Two parallel members of a small rig's base, joined by an 80 mm wide cross profile with all tops level, must be kept flush and square by a piece laid over them. Take the near slot of the main profile as y = 0 and the cross profile's centreline as x = 0: M6 slot nuts can sit at x = ±20 on y = 0 and 40, the main profile ends at y = 60, and the far leg, 16 mm wide, has M6 threads at x = ±30, y = 193; a connector bracket also needs two M4 screws at x = 20, y = 154 and 170. Up to 65 N may rest on the far leg when the rig is pushed, though tie screws share that load; one a year is wanted, for indoor use.

All faces are level, so a flat plate does the job, and laser cutting makes outline and holes in one step without tooling. I choose 3 mm 6061-T6, 80 mm wide like the profile below it and 220 mm long, which carries it 10 mm past the leg's threads.

If the tie screws went slack, the plate alone would take the table's push up on the leg. It would lift off the main profile's edge and bend at the screws on y = 40, where two 6.6 mm holes leave a section of 100 mm³: 65 N × 153 mm / 100 mm³ = 99 MPa. It would hold, but sag about 6 mm, so the stiffness must come from the tie screws.

The six M6 holes are 6.6 mm and the two for the bracket 4.5 mm. That play lets the members be drawn tight on a flat table first and the plate screwed down afterwards without forcing them. The corners have a 1 mm radius.

The part in build123d (millimetres):

```python
"""Cross plate, drawn about its centre, which is x = 0, y = 93 in the brief; z runs up from its underside.

The constants count from another origin: there the cross profile's centreline is x = 195 and the near slot y = -27.
"""

from build123d import *

CLEAR = {2.5: 2.9, 3: 3.4, 4: 4.5, 5: 5.5, 6: 6.6}  # ISO 273 medium
PLATE_R = 1
BASE_W = 80
BASE_Y = -7
SLOT_PITCH = 40
CROSS_W, CROSS_T, CROSS_X, CROSS_END = 80, 3, 195, 37
BASE_SIDE = BASE_Y + BASE_W / 2
CROSS_PROFILE_L = 125
OUTRIGGER_W = 16
OUTRIGGER_BOLTS = 60
OUTRIGGER_Y = BASE_SIDE + CROSS_PROFILE_L + OUTRIGGER_W / 2
TIE_X = [CROSS_X - SLOT_PITCH / 2, CROSS_X + SLOT_PITCH / 2]
OUTRIGGER_POINTS = [(CROSS_X + s * OUTRIGGER_BOLTS / 2, OUTRIGGER_Y) for s in (-1, 1)]
CROSS_NEAR, CROSS_FAR = BASE_Y - CROSS_END, OUTRIGGER_Y + 10  # far end of the cross plate
CROSS_L, CROSS_Y = CROSS_FAR - CROSS_NEAR, (CROSS_FAR + CROSS_NEAR) / 2
BRACKET_Y = 135
BRACKET_HOLES = 16
BRACKET_POINTS = [(TIE_X[1], BRACKET_Y + s * BRACKET_HOLES / 2) for s in (-1, 1)]  # the nuts lie in the cross profile's slot
UP = (0, 0, 1)
REAR = (1, 0, 0)
AWAY = (0, 1, 0)


def grid(dx, dy, x=0, y=0):
    """The corners of a dx by dy pattern about x, y."""
    return [(x + i * dx / 2, y + j * dy / 2) for j in (-1, 1) for i in (-1, 1)]


def seat(way, *point):
    """The place at a point of a face that looks that way."""
    return Plane(origin=point, x_dir=AWAY if way[0] else REAR, z_dir=way).location


def drilled(d, way, points, depth=None):
    """Plain holes into a face, through or to a depth."""
    with Locations(*[seat(way, *p) for p in points]):
        if depth:
            Cylinder(d / 2, depth, align=(Align.CENTER, Align.CENTER, Align.MAX), mode=Mode.SUBTRACT)
        else:
            Hole(d / 2)


with BuildPart() as plate:
    with BuildSketch():
        RectangleRounded(CROSS_W, CROSS_L, PLATE_R)
    extrude(amount=CROSS_T)
    drilled(CLEAR[6], UP, [(x - CROSS_X, y - CROSS_Y, CROSS_T) for x, y in grid(SLOT_PITCH, SLOT_PITCH, CROSS_X, BASE_Y) + OUTRIGGER_POINTS])
    drilled(CLEAR[4], UP, [(x - CROSS_X, y - CROSS_Y, CROSS_T) for x, y in BRACKET_POINTS])

result = plate.part
```
